- Stiffens the front of each base rail of a 500 kg lift table, where the scissors' fixed pivot loads it.
- The rail is a steel channel, 50 x 35 x 5 mm, open toward the table's middle; its mouth is 40 mm high.
- Datum: the pivot axis, which crosses the rail at mid-height.
- The pivot's 20 mm shaft ends 4 mm inside the mouth.
- A 15 mm plate that holds the shaft is welded against the mouth, from 87 mm behind the axis to 23 mm ahead.
- A roller, 39 mm across, runs in the rail behind; its centre comes no nearer than 361 mm to the axis.
- Load on the plate: 15 kN forward and up to 3 kN up, inboard of the rail, so the rail is twisted.
- Painted, indoors. 4,000 a year.

An open channel is weak in twist, so I close its mouth between the roller's travel and the shaft. With walls of 5 mm, the torsion constant rises from about 4,600 mm⁴ (110 x 5³ / 3) to 243,000 mm⁴ (4 x 1,350² x 5 / 150), some fifty times.

The piece is a plain rectangle, laser cut from 5 mm S355 like the rail and welded in. It is 39.6 mm high, which leaves 0.4 mm in all to slip it into the mouth. Set flush, and with the welds along both long edges ground level over its front 65 mm, it lets the pivot plate lie flat against the rail.

Its length is 305 mm. Placed from 327 to 22 mm behind the axis, it stops 15 mm short of the roller and 12 mm short of the shaft.

The model, in FreeCAD:

```python
"""Rail stiffener.

The origin is its lower rear corner, at mid-thickness: 327 mm behind the
pivot axis and 20 mm below it. x points forward, y up.
"""

import FreeCAD as App
import Part
from FreeCAD import Vector

CHANNEL_H = 50
CHANNEL_T = 5
STIFFENER_L = 305
STIFFENER_H = CHANNEL_H - 2 * CHANNEL_T - 0.4

# A flat plate about z = 0
result = Part.makeBox(
    STIFFENER_L, STIFFENER_H, CHANNEL_T, Vector(0, 0, -CHANNEL_T / 2)
)
Part.show(result)
```
